Behind a spin dryer's motor sit speed sensors that a fitter must reach by pulling a round cover off by hand. This part is the cover's side wall; 300 are needed a year. Heights run rearward from the collar on which it stands.

- Grip: a silicone O-ring of 5 mm cord on a 150 mm groove root, centred at 2 mm. It should be squeezed 10%, which gives a pull of about 120 N.
- Far end: a PVC lid, recessed 165.4 mm wide and 3 mm deep.
- At 270 degrees an air positioner passes out through the wall. Its block is 38.1 mm wide, centred, and stands from 13 to 51.1 mm. Air fittings reach 6.4 mm beyond its left side, seen from the rear.

The positioner stays in place when the cover comes off. There is room to 100 mm radius and 100 mm height. The outside is wiped with water and dilute alcohol.

The grip sets the bore. At 159 mm it leaves 4.5 mm for the 5 mm cord, the 10% squeeze asked. A 1 mm chamfer opens the mouth to 161 mm, wider than the ring's free 160 mm, so the edge rides over the ring instead of cutting it.

I use tinted PVC tube, 165 mm outside, faced to length and slotted. It cements to the lid and stands the cleaning.

The slot runs in from the front edge, since the cover must slide past a fixed positioner. It is 50.8 mm wide and sits 3.5 mm left of centre. That leaves 2.85 mm beside the block on the right and 3.45 mm beyond the air fittings on the left. It is 60 mm high and ends 8.9 mm above the block.

With the wall 66 mm high, a closed band of 6 mm joins the two sides of the slot, and the lid's recess holds half of it. The slot's corners have 4 mm radii, because the O-ring spreads the wall and a sharp corner could crack.

The part in CadQuery (millimetres):

```python
"""Cover wall."""

import cadquery as cq

EDGE = 0.5  # usual chamfer
TUBE_D = 165
TUBE_BORE = 159
COVER_H, COVER_SLOT, COVER_SLOT_X, COVER_SLOT_R = 66, (50.8, 60), -3.5, 4

wide, high = COVER_SLOT
wall = (
    cq.Workplane("XY")
    .circle(TUBE_D / 2)
    .circle(TUBE_BORE / 2)
    .extrude(COVER_H)
)
wall = wall.faces(">Z").edges(cq.selectors.RadiusNthSelector(-1)).chamfer(EDGE)
wall = wall.faces("<Z").edges(cq.selectors.RadiusNthSelector(0)).chamfer(2 * EDGE)  # leads over the O-ring

slot = (
    cq.Workplane("XZ", origin=(0, -TUBE_D / 2, 0))
    .center(COVER_SLOT_X, 0)  # off centre, to pass the air fittings
    .rect(wide, 2 * high)
    .extrude(-15)
    .edges("|Y")
    .fillet(COVER_SLOT_R)
)

result = wall.cut(slot)
```
